- Carries a robot's head on its nod axis, between a servo and a plain pivot.
- Datum: the middle of the nod axis. x along the axis toward the servo, y up, z forward.
- Servo horn: a 23.5 mm disc, face at x = 41, with M3 threads at y = ±7. The screw in its centre must stay within reach.
- Pivot: a 4 mm shoulder screw from a fixed plate whose outer face is at x = -39.5. It runs in a flanged bush, 5.5 mm outside and 4 long, with a 0.75 mm flange.
- Face shell: four screw bosses that end at z = 35, at x = ±54, y = ±8, open from behind.
- Between horn and pivot, neck parts reach 22 mm from the axis at heights within y = ±14.
- The head swings 14° up and down; 0.83 N m at peak; pushes of 30 N.
- 2,000 a year.

Horn and pivot must stay in line while the face hangs in front of them. A hat-shaped strip does both: two cheeks at x = ±41, joined by a back at z = -30, with feet turned outward at z = 35 for the face's bosses. The back passes behind the neck parts with 8 mm to spare, at any nod angle.

It is cut from 2 mm 5052 aluminium, 28 mm wide, and bent four times. Two of the bends lie between horn and pivot and add up their errors, so the seat of the pivot's bush is left out of the blank. It is drilled and reamed to 5.47 mm after bending, through a guide in a jig that holds the bracket by the two holes for the horn's screws; a reamer alone would follow a hole that is off the axis. That presses the 5.5 mm bush in and puts it on the horn's axis.

The servo's cheek has two 3.2 mm holes for the horn's screws, which carry 0.83/0.014 = 59 N each at peak, and a 6.5 mm hole that leaves the centre screw within reach. The feet run out to x = ±60 and have 3.4 mm holes, so the face is screwed on from behind.

The model, in FreeCAD:

```python
"""Head bracket."""

import FreeCAD as App
import Part
from FreeCAD import Vector

HORN_TOP = 17
HORN_R = 7
NECK_T = 2
YOKE_X = (-39.5, 24)
HAT_IN, HAT_W, HAT_F, HAT_BACK, HAT_OUT = YOKE_X[1] + HORN_TOP, 28, 35, -30, 60
PIVOT_SEAT = 5.47
HAT_SCREWS = [(x, y) for x in (-54, 54) for y in (-8, 8)]


def rod(a, b, d):
    way = Vector(*b) - Vector(*a)
    return Part.makeCylinder(d / 2, way.Length, Vector(*a), way)


def line(a, b):
    return Part.LineSegment(Vector(*a), Vector(*b)).toShape()


def knee(centre, out, turn, r):
    """A quarter arc about centre. It starts along out and ends along turn."""
    centre, out, turn = Vector(*centre), Vector(*out), Vector(*turn)
    middle = (out - turn).normalize()
    return Part.Arc(centre - turn * r, centre + middle * r, centre + out * r).toShape()


t, half = NECK_T, HAT_W / 2
low, high = HAT_BACK + t, HAT_F - 2 * t  # ends of the upright walls


def back(r_back):
    """One surface of the back, from side to side."""
    z = low - r_back
    return line((-(HAT_IN - t), -half, z), (HAT_IN - t, -half, z))


def side(s, r_back, r_flange):
    """One surface of a side, from the back to the end of the flange."""
    x, z = s * (HAT_IN - t + r_back), high + r_flange
    return [
        knee((s * (HAT_IN - t), -half, low), (s, 0, 0), (0, 0, 1), r_back),
        line((x, -half, low), (x, -half, high)),
        knee((s * (HAT_IN + 2 * t), -half, high), (0, 0, 1), (s, 0, 0), r_flange),
        line((s * (HAT_IN + 2 * t), -half, z), (s * HAT_OUT, -half, z)),
    ]


def end(s):
    return line((s * HAT_OUT, -half, HAT_F - t), (s * HAT_OUT, -half, HAT_F))


# Once round the sheet's edge
edges = [back(t)] + side(1, t, 2 * t) + [end(1)] + side(1, 2 * t, t)[::-1]
edges += [back(2 * t)] + side(-1, 2 * t, t) + [end(-1)] + side(-1, t, 2 * t)[::-1]
hat = Part.Face(Part.Wire(edges)).extrude(Vector(0, HAT_W, 0))

holes = [rod((x, y, HAT_F - t), (x, y, HAT_F), 3.4) for x, y in HAT_SCREWS]
holes += [rod((x, y, 0), (x + t, y, 0), d) for x, y, d in ((HAT_IN, 0, 6.5), (HAT_IN, HORN_R, 3.2), (HAT_IN, -HORN_R, 3.2), (-HAT_IN - t, 0, PIVOT_SEAT))]

result = hat.cut(holes)
Part.show(result)
```
